The large gear on the camshaft of a 1000 kg lift. Its pinion has 20 teeth of module 2, 20 degrees, hardened and 32 mm wide, with its axis 100 mm from the camshaft.

Along the shaft, measured from the shoulder that the gear rests on, the pinion covers 0 to 32 mm, and a cam that holds the gear in place begins at 36. The shaft is 40 mm there, with a round-ended key 12 x 8 x 32 that stands 3 mm out of it.

The gear passes 470 N m in continuous use and 780 at peak. It never makes a full turn: it swings 172 degrees and back, at 45 degrees a second, under a sheet guard in a dusty warehouse. One per robot, 500 robots a year.

With 100 mm centres and that pinion, the gear has 80 teeth. At 470 N m the teeth carry 470 / 0.08 = 5.9 kN. A face of 28 mm keeps the root near 245 MPa, and lies inside the pinion's width by 2 mm at each end, so small errors along the shaft do not shorten the contact.

The flanks see over 1000 MPa, and the same half of the teeth does all the work, so I choose 16MnCr5, turned, hobbed and case-hardened. The bore is ground afterwards. Hardness also helps the keyway: 23.5 kN on a flank of about 20 x 3 mm is some 390 MPa.

The hub is 60 mm across and 36 long, and fills the space from shoulder to cam, so the gear needs no clip of its own. Six 24 mm holes lighten the disc and leave 14.5 mm of rim under the teeth. A 0.5 mm chamfer leads the bore onto the shaft.

The model, in build123d:

```python
"""Lift gear."""

import math
from build123d import *

SIDES = (1, -1)  # left, right
KEYS = {16: (5, 5, 3, 2.3), 20: (6, 6, 3.5, 2.8), 30: (8, 7, 4, 3.3), 40: (12, 8, 5, 3.3)}  # DIN 6885 by shaft: width, height, depth in shaft and hub
LEAD = 0.5  # lead-in chamfers


def polar(r, degrees):
    return r * math.cos(math.radians(degrees)), r * math.sin(math.radians(degrees))


GEAR_SEAT = 40
GEAR_X = 132
GEAR_FROM = 2
CAM_X = 168
LIFT_MODULE = 2
GEAR_TEETH = 80
GEAR_W = 28
ON_Z = (Align.CENTER, Align.CENTER, Align.MIN)
X, Y, Z = Vector(1, 0, 0), Vector(0, 1, 0), Vector(0, 0, 1)


def at(point, z_dir=Z, x_dir=None):
    """A place whose z points along z_dir."""
    z_dir = Vector(z_dir)
    return Location(Plane(origin=point, z_dir=z_dir, x_dir=x_dir or (Y if abs(z_dir.X) > 0.99 else X)))


def hub_keyway(d, length):
    """Along z, toward +x."""
    Box(d / 2 + KEYS[d][3], KEYS[d][0], length, align=(Align.MIN, Align.CENTER, Align.MIN), mode=Mode.SUBTRACT)


def teeth(module, count, backlash=0.1):
    """A spur gear's face, 20 degrees, with a tooth on +x."""
    pitch = module * count / 2
    base, root, tip = pitch * math.cos(math.radians(20)), pitch - 1.25 * module, pitch + module
    involute = lambda r: math.tan(a := math.acos(min(base / r, 1))) - a
    half = lambda r: math.degrees((math.pi * module / 2 - backlash) / (2 * pitch) + involute(pitch) - involute(r))
    start, step, edges = max(base, root), 360 / count, []
    for k in range(count):
        spot = lambda r, side, k=k: polar(r, k * step + side * half(r))
        for side in SIDES:
            edges.append(Edge.make_three_point_arc(spot(start, side), spot((start + tip) / 2, side), spot(tip, side)))
            if root < base:
                edges.append(Edge.make_line(spot(root, side), spot(start, side)))
        edges.append(Edge.make_three_point_arc(spot(tip, -1), polar(tip, k * step), spot(tip, 1)))
        edges.append(Edge.make_three_point_arc(spot(root, 1), polar(root, (k + 0.5) * step), spot(root, -1, k + 1)))
    return Face(Wire(edges))


length = CAM_X - GEAR_X
with BuildPart() as gear:
    extrude(teeth(LIFT_MODULE, GEAR_TEETH).moved(Pos(0, 0, GEAR_FROM)), GEAR_W, dir=Z)
    Cylinder(30, length, align=ON_Z)
    with PolarLocations(51, 6, 30):
        Hole(24 / 2)
    with Locations(at((0, 0, 0), -Z)):
        CounterSinkHole(GEAR_SEAT / 2, GEAR_SEAT / 2 + LEAD, counter_sink_angle=90)
    hub_keyway(GEAR_SEAT, length)

result = gear.part
```
